On the shaft of a small stepper motor, 5 mm across with a 0.5 mm flat and ending 24 mm from the motor's face, this part drives a stainless rack of module 0.5 and 20 degrees pressure angle. The rack is cut into a 10 mm round bar whose axis lies 10.25 mm from the shaft's and 14 mm in front of the motor's face; its pitch line is 4 mm from the bar's axis, and the pair should have 0.1 mm of backlash, half of it from the rack, whose gaps are cut 0.05 mm wider. The motor can press with 88 N at the teeth and turns up to 10 times a second, with grease renewed twice a year; 40 are made yearly, and the housing leaves room from 4 to 29 mm in front of the motor.

The distances leave a pitch radius of 10.25 - 4 = 6.25 mm, which at module 0.5 means 25 teeth. The bar is 6 mm wide at its pitch line, so a 6 mm face uses all of it. Each tooth is thinned by 0.05 mm, half of the backlash.

Brass C360 turns and hobs easily, doesn't gall on stainless, and wears before the costlier rack. With 4.4 mm of contact at the rack's crests, 88 / (4.4 x 0.5 x 0.34) = 118 MPa, against about 300 MPa yield for half-hard rod.

The hub is 11 mm across and 7 long. It is just smaller than the 11.25 mm root circle, so the hob runs out over it, and it passes the round bar with 0.75 mm to spare. An M3 set screw in it bears on the shaft's flat. Bore and blank are turned in one chucking, so the teeth run true.

The part in CadQuery (millimetres):

```python
"""Pinion, about the motor shaft's axis. z = 0 is its toothed end, 11 in front of the motor's face; z points away from the motor, and the rack lies at -x."""

import math
import cadquery as cq

MODULE, PINION_TEETH, BACKLASH, PINION_FACE = 0.5, 25, 0.1, 6
PINION_HUB_D, PINION_HUB_L = 11, 7
SHAFT_D, LEAD_IN = 5, 0.3
PINION_GRUB_D = 3


def make_pinion():
    pitch_r, pressure = MODULE * PINION_TEETH / 2, math.radians(20)
    base_r, tip_r, root_r = pitch_r * math.cos(pressure), pitch_r + MODULE, pitch_r - 1.25 * MODULE

    def flank(r, side):
        roll = math.acos(min(base_r / r, 1))
        turn = (math.pi * MODULE - BACKLASH) / 4 / pitch_r + math.tan(pressure) - pressure - math.tan(roll) + roll
        return -r * math.cos(turn), side * r * math.sin(turn)

    tooth = (
        cq.Workplane("XY")
        .moveTo(*flank(root_r - 0.1, -1))
        .lineTo(*flank(base_r, -1))
        .threePointArc(flank(pitch_r, -1), flank(tip_r, -1))
        .threePointArc((-tip_r, 0), flank(tip_r, 1))
        .threePointArc(flank(pitch_r, 1), flank(base_r, 1))
        .lineTo(*flank(root_r - 0.1, 1))
        .close()
        .extrude(PINION_FACE)
        .val()
    )
    teeth = cq.Workplane("XY").polarArray(0, 0, 360, PINION_TEETH).eachpoint(lambda loc: tooth.moved(loc))
    hub = cq.Workplane("XY", origin=(0, 0, PINION_FACE)).circle(PINION_HUB_D / 2).extrude(PINION_HUB_L)

    # the shaft's hole, with a chamfer at its mouth
    length = PINION_FACE + PINION_HUB_L
    shaft_bore = (
        cq.Workplane("XZ")
        .polyline([
            (0, 0),
            (SHAFT_D / 2 + LEAD_IN, 0),
            (SHAFT_D / 2, LEAD_IN),
            (SHAFT_D / 2, length),
            (0, length),
        ])
        .close()
        .revolve(360, (0, 0, 0), (0, 1, 0))
    )
    grub_bore = (
        cq.Workplane("YZ", origin=(0, 0, PINION_FACE + PINION_HUB_L / 2))
        .circle(PINION_GRUB_D / 2)
        .extrude(PINION_HUB_D)
    )

    return (
        cq.Workplane("XY")
        .circle(root_r)
        .extrude(PINION_FACE)
        .union(teeth)
        .union(hub)
        .cut(shaft_bore)
        .cut(grub_bore)
    )


result = make_pinion()
```
